The weighing chamber of an analytical balance needs a floor that can be wiped with 70% ethanol, turns spills aside and carries static charge away. It lies on a plastic deck 168 mm wide; the datum is the pan's axis and the deck's top. A collar 23 mm across rises on the axis, three 3 mm pegs stand on a 58 mm radius (one straight behind, the others at 120°), and earthed M3 threads lie 19 mm to each side.

Beside the deck a ledge lies 9.5 mm lower. It ends 68 mm ahead of the axis, where the case rises to the deck's level; between 77 and 80 mm behind the axis it climbs to 6 mm below the deck's top and stays there. Front posts leave 173 mm between them as far back as 70.5 mm ahead of the axis; the front pane is 76.2 mm ahead, the rear wall 85.7 mm behind, and rear posts leave 176 mm. Vessels up to 2 kg may be set down on it. 3,000 are made each year.

Charge and ethanol together point to bare stainless steel: 304, polished, 1 mm thick. The deck supports it all over, so 2 kg needs no more thickness.

The plate is 172 mm wide and runs from 75.8 mm ahead of the axis to 83.6 mm behind. Along both sides a skirt folds down, its edge 5 mm below the top face. Liquid that runs off drips from the skirt onto the ledge instead of creeping back between plate and deck, and the skirt ends 5.5 mm above the ledge so it can drain. At the rear, where the ledge has climbed, 2 mm remain under the last 3.6 mm of each skirt, as much as between skirt and rear post, and all but a last drop runs out. A skirt of 6.8 mm would clear the ledge by only 0.2 mm there and hold liquid. The skirts stop 66 mm ahead of the axis; from there a flat tongue 167 mm wide passes between the front posts.

A 23.6 mm hole clears the collar by 0.3 mm all round. The pegs and the two M3 screws get 3.8 mm holes. Those screws hold the plate and earth it. Laser cutting and two bends need no press tool.

CAD program (OpenSCAD, mm):

```openscad
// Floor plate. The origin is on the pan's axis, 82 mm below the deck's top; y points to the rear.

$fn = 96;
eps = 0.01;

DECK = 82;
COLLAR_D = 23;
FLOOR_W = 86;
FLOOR_T = 1;
FLOOR_Y = [-75.8, -66, 83.6];  // front, start of the skirts, rear
FLOOR_SKIRT = 5;  // ends 2 above the ledge where that has climbed at the rear
FLOOR_SCREWS = [[-19, 0], [19, 0]];  // under the pan; they hold the plate and earth it
RING_PEGS = [for (a = [0, 120, 240]) [58 * sin(a), 58 * cos(a)]];
FLOOR_HOLES = concat(
    [[0, 0, COLLAR_D + 0.6]],
    [for (p = concat(FLOOR_SCREWS, RING_PEGS)) [p[0], p[1], 3.8]]
);
FLOOR_TOP = DECK + FLOOR_T;
FLOOR_TONGUE = FLOOR_W - 2 * FLOOR_T - 0.5;

// The outline of the bent sheet, with top and flanks moved inward and the bottom moved down by the inset.
module sheet_outline(inset = 0) {
    radius = 2 * FLOOR_T;
    hull() {
        for (side = [-1, 1])
            translate([side * (FLOOR_W - radius), FLOOR_TOP - radius])
                circle(r = radius - inset);
        translate([-FLOOR_W + inset, FLOOR_TOP - FLOOR_SKIRT - inset])
            square([2 * (FLOOR_W - inset), FLOOR_T]);
    }
}

// The section of the sheet: the flat top with a skirt down each side.
module sheet_section() {
    difference() {
        sheet_outline();
        sheet_outline(FLOOR_T);
    }
}

difference() {
    union() {
        translate([0, FLOOR_Y[2], 0])
            rotate([90, 0, 0])
                linear_extrude(height = FLOOR_Y[2] - FLOOR_Y[1])
                    sheet_section();

        // front tongue, run into the flat top
        translate([-FLOOR_TONGUE, FLOOR_Y[0], DECK])
            cube([2 * FLOOR_TONGUE, FLOOR_Y[1] - FLOOR_Y[0] + 1, FLOOR_T]);
    }

    for (h = FLOOR_HOLES)
        translate([h[0], h[1], DECK - eps])
            cylinder(d = h[2], h = FLOOR_T + 2 * eps);
}
```
